A rover's platform rests on two rails and has to be held down from below, because equipment covers its top. Four of these parts do that, so 40 are needed a year. Each sits on a rail's inner face, which has a 6.2 mm slot with lips 1.8 mm deep and its floor 6.1 mm deep, centred 10 mm under the platform. The slot takes a 10 mm long M5 nut with its thread 0.3 to 5.3 mm deep. The platform is 6 mm thick and has an M3 threaded hole 11.5 mm out from the rail's face. Leaning hands press on the rails directly. The worst load here is about 30 N, prying included, when someone lifts the rover by one corner of the platform.

An angle does this job: one leg on the rail, one arm under the platform. The leg is 4.6 mm thick, so an M5 × 10 screw fills its nut without touching the slot's floor. The arm is 4 mm thick and reaches 15.5 mm. An M3 × 10 screw with a 0.5 mm washer then enters the platform by 5.5 mm and doesn't break through the top.

The 30 N acts 6.9 mm from the leg, on a section of 15 × 4 mm: 5 MPa. The arm's underside is 6 mm above the M5 screw, which clears its 9.5 mm head.

One screw alone would let the lug turn, so a short tongue enters the slot beside the nut. The part is printed solid in PETG on its side, so that the layers run round the corner and don't split there.

The model, in CadQuery:

```python
"""Deck lug. z points out of the rail's inner face, and y up from its slot."""

import cadquery as cq

M3_CLEAR = 3.4
M5_CLEAR = 5.5
PROFILE = 20
SLOT_LIP = 1.8
NUT_L = 10
TONGUE_W = 5.6  # printed tongue that lies in a slot
FLANGE = 4.6  # under an M5 x 10 screw, which then fills its slot nut and stays off the slot's floor
DECK_LUG_W = 15
DECK_LUG_H = 17
DECK_LUG_T = 4
DECK_LUG_REACH = 15.5
DECK_LUG_SCREW = 11.5

top = PROFILE / 2
lug = (
    cq.Workplane("YZ")
    .polyline(
        [
            (top - DECK_LUG_H, 0),
            (top, 0),
            (top, DECK_LUG_REACH),
            (top - DECK_LUG_T, DECK_LUG_REACH),
            (top - DECK_LUG_T, FLANGE),
            (top - DECK_LUG_H, FLANGE),
        ]
    )
    .close()
    .extrude(DECK_LUG_W / 2, both=True)
)

# a tongue beside the slot nut keeps it level
tongue = (
    cq.Workplane("XY")
    .box(DECK_LUG_W / 2 - NUT_L / 2 - 0.3, TONGUE_W, SLOT_LIP - 0.2, centered=(False, True, False))
    .translate((-DECK_LUG_W / 2, 0, 0.2 - SLOT_LIP))
    .faces("<Z")
    .edges("|X")
    .chamfer(0.4)
)

flange_hole = cq.Workplane("XY").circle(M5_CLEAR / 2).extrude(FLANGE)
deck_hole = (
    cq.Workplane("XZ", origin=(0, top, 0))
    .center(0, DECK_LUG_SCREW)
    .circle(M3_CLEAR / 2)
    .extrude(DECK_LUG_T)
)

result = lug.union(tongue).cut(flange_hole).cut(deck_hole)
```
